In the shoe of a toy robot a small motor drives the wheels through a train of gears, and this one passes the motion on between two acetal neighbours. It turns freely on a 2 mm steel pin between thrust faces 6.15 mm to each side of the middle. All teeth are module 0.5 with a 20° pressure angle, and both centre distances are 9.5 mm. The driving pinion has 10 teeth, shifted +0.35, from 1 to 6 mm; this stage must reduce by 2.8. The wheel behind that pinion, 14.65 mm over its tips, turns from -1.3 to 1 mm. The driven wheel has 28 teeth, shifted -0.35, from 3.8 to 6 mm. Seen from this gear, the two neighbours lie 82° apart. The gear runs at about 425 rpm both ways, greased, and passes at most 0.025 N m. The thrust face at +6.15 has a recess 3.5 mm wide round the pin. Yearly need: 200,000.

A reduction of 2.8 from a 10-tooth pinion needs 28 teeth, and 9.5 mm to a 28-tooth wheel leaves 10 for the pinion. Both are moulded as one piece. Since both neighbours are acetal, I choose PA6: unlike plastics wear less on each other.

The wheel is 2.1 mm wide, from 1.3 to 3.4 mm, which fits between the neighbours' two wheels. The pinion fills the rest up to 6 mm. It is shifted by +0.35, which thickens its roots, and the wheel by -0.35, so the centre distance stays standard. At 0.025 N m the pinion's teeth carry 0.025 / 0.0025 = 10 N.

On the other side a hub runs to -6 mm and keeps the gear square on its pin. It is only 3.6 mm thick at its end, because the neighbour's wheel passes 2.2 mm from the axis.

The bore tapers from 2.19 to 2.11 mm to ease it off the core. The gate is round the bore on the pinion's end, where its scar faces the recess.

CAD program (CadQuery, mm):

```python
"""Third gear."""

import math
import cadquery as cq

RIB_DRAFT = 0.6
LEAD_IN = 0.3
MODULE, PRESSURE_ANGLE, BACKLASH = 0.5, 20, 0.06
PINION_TEETH = 10
WHEEL_TEETH = 28
SHIFT = 0.35  # on the pinions, and off the wheels
MESH_ANGLES = (120, 218, 145)  # from +Y toward +Z: from the driven wheel to this gear, from this gear to its driving pinion, and one that is not used here
GEAR_BORE = 2.15
BORE_TAPER = 0.08
SLIM_HUB_D = 3.6  # where the next wheel passes
GEAR_END = 6
THIRD_X = (1.3, 3.4, GEAR_END)


def tan(degrees):
    return math.tan(math.radians(degrees))


def polar(radius, degrees):
    return radius * math.cos(math.radians(degrees)), radius * math.sin(math.radians(degrees))


def turned(profile):
    """A round feature about the x axis, from its steps (x, diameter)."""
    points = [(profile[0][0], 0), *((x, d / 2) for x, d in profile), (profile[-1][0], 0)]
    return cq.Workplane("XY").polyline(points).close().revolve(360, (0, 0, 0), (1, 0, 0))


def toothed(teeth, shift, turn, x0, x1):
    """An involute wheel with a tooth at the angle turn."""
    pitch, alpha = MODULE * teeth / 2, math.radians(PRESSURE_ANGLE)
    base, root = pitch * math.cos(alpha), pitch + MODULE * (shift - 1.25)
    tip = pitch + MODULE * (shift + (0.85 if shift > 0 else 1))
    half = (MODULE * (math.pi / 2 + 2 * shift * math.tan(alpha)) - BACKLASH / 2) / (2 * pitch) + math.tan(alpha) - alpha

    def flank(r, way, middle):
        roll = math.acos(min(base / r, 1))
        return polar(r, middle + way * math.degrees(half - math.tan(roll) + roll))

    outline = cq.Workplane("YZ", origin=(x0, 0, 0)).moveTo(*flank(root, -1, turn))
    for k in range(teeth):
        middle = turn + 360 * k / teeth
        if k:
            outline = outline.lineTo(*flank(root, -1, middle))
        outline = (
            outline.lineTo(*flank(base, -1, middle))
            .threePointArc(flank((base + tip) / 2, -1, middle), flank(tip, -1, middle))
            .lineTo(*flank(tip, 1, middle))
            .threePointArc(flank((base + tip) / 2, 1, middle), flank(base, 1, middle))
            .lineTo(*flank(root, 1, middle))
        )
    return outline.close().extrude(x1 - x0)


back, face, end = THIRD_X

# A driven wheel, with a gap toward its pinion
wheel = toothed(WHEEL_TEETH, -SHIFT, MESH_ANGLES[1] + 180 / WHEEL_TEETH, back, face)
pinion = toothed(PINION_TEETH, SHIFT, MESH_ANGLES[0] + 180, face, end)
hub = turned([(back, SLIM_HUB_D + 2 * (back + GEAR_END) * tan(RIB_DRAFT)), (-GEAR_END, SLIM_HUB_D)])

# A bore with a lead-in at its mouth alone. Its middle third tapers, which eases it off the mould's pin.
third, wide = (end + GEAR_END) / 3, GEAR_BORE + BORE_TAPER / 2
bore = turned([
    (-GEAR_END - 0.2, wide + 1),
    (-GEAR_END + LEAD_IN, wide),
    (-GEAR_END + third, wide),
    (end - third, wide - BORE_TAPER),
    (end + 1, wide - BORE_TAPER),
])

result = wheel.union(pinion).union(hub).cut(bore)
```
